A strapped-on battery must not slide on a quadcopter's smooth metal top plate or rub on its screw heads, so a pad goes between them. From the aircraft's centre, with y to the rear, the plate is 27 mm wide along the middle and about 33 mm wide near y 36. Screw heads 5.7 mm across and 1.65 mm high stand at (±9.24, ±35.55). A cable slot up to 10 mm wide runs from y 40 to 77 and must stay open. The battery and its load press with 41 N at rest and 120 N at full thrust. One pad per aircraft makes 10,000 a year.

Rubber gives the friction, and the screw heads set its thickness. At 2 mm the pad stands 0.35 mm above them, so the battery rests on rubber and not on steel.

It is cut from self-adhesive sheet on a steel-rule die, which makes any flat outline in one stroke. The pad runs from y -32 to 69. Its front edge stops short of the forward screws, and two 6.5 mm holes clear the rear ones. Behind them it splits into two legs, 6 to 7 mm wide, that leave the cable slot open.

Ten triangular openings save mass. The strips between them cross at a slant, so there are edges to resist sliding both lengthways and sideways. Their corners have a 0.6 mm radius, which a bent steel rule can follow.

The model, in CadQuery:

```python
"""Battery pad."""

import math
import cadquery as cq

PAD_T = 2
MOTOR_X, MOTOR_Y = 162.5, 138.5
ARM_ANGLE = 36
ROOT_POST_HOLE = (-184.5, 6.8)


def on_arm(x, y, sx=1, sy=1):
    """Where a point of an arm lies in the aircraft's plan."""
    c, s = math.cos(math.radians(ARM_ANGLE)), math.sin(math.radians(ARM_ANGLE))
    return sx * (MOTOR_X + x * c - y * s), sy * (MOTOR_Y + x * s + y * c)


def pair(x, y):
    return [(x, y), (-x, y)]


MID_POST = on_arm(*ROOT_POST_HOLE)
PAD_HALF = [(0, -20, 0.5), (11, -32, 0.5), (13.5, -32, 0.5), (13.5, -7, 0.5), (14.3, -6, 0.5), (14.3, 2, 0.5), (13.5, 3, 0.5), (13.5, 28, 1), (16.5, 32, 2), (16.5, 40, 2),
            (13.3, 45, 1), (12, 69, 0.5), (6, 69, 0.5), (6, 45, 0.5), (0, 39, 0.5)]
PAD_TRIANGLES = [[(10.3, -26.5), (10.3, -9.5), (2.2, -18)], [(1.6, -13), (10, -4), (1.6, -4)], [(1.6, 0), (10, 0), (1.6, 9)],
                 [(10.3, 5), (10.3, 22.5), (2.2, 13.8)], [(1.6, 18.5), (9.6, 27), (1.6, 35)]]
PAD_TRIANGLE_R, PAD_HOLE = 0.6, 6.5


def mirrored(half):
    """The whole outline from its +x side."""
    return half + [(-x, y, r) for x, y, r in reversed(half) if x]


def outline(corners):
    """A closed wire with straight sides and an arc at each corner."""
    wire = cq.Workplane("XY")
    for i, (x, y, radius) in enumerate(corners):
        before, after = corners[i - 1], corners[(i + 1) % len(corners)]
        at = cq.Vector(x, y)
        back, on = (cq.Vector(*before[:2]) - at).normalized(), (cq.Vector(*after[:2]) - at).normalized()
        half = back.getAngle(on) / 2
        start, end = at + back * (radius / math.tan(half)), at + on * (radius / math.tan(half))
        middle = at + (back + on).normalized() * (radius / math.sin(half) - radius)
        wire = wire.lineTo(start.x, start.y) if i else wire.moveTo(start.x, start.y)
        wire = wire.threePointArc((middle.x, middle.y), (end.x, end.y))
    return wire.close()


pad = outline(mirrored(PAD_HALF)).extrude(PAD_T)
for corners in PAD_TRIANGLES:
    for side in (1, -1):
        pad = pad.cut(outline([(side * x, y, PAD_TRIANGLE_R) for x, y in corners]).extrude(PAD_T))

result = pad.faces(">Z").workplane(origin=(0, 0, PAD_T)).pushPoints(pair(*MID_POST)).hole(PAD_HOLE)
```
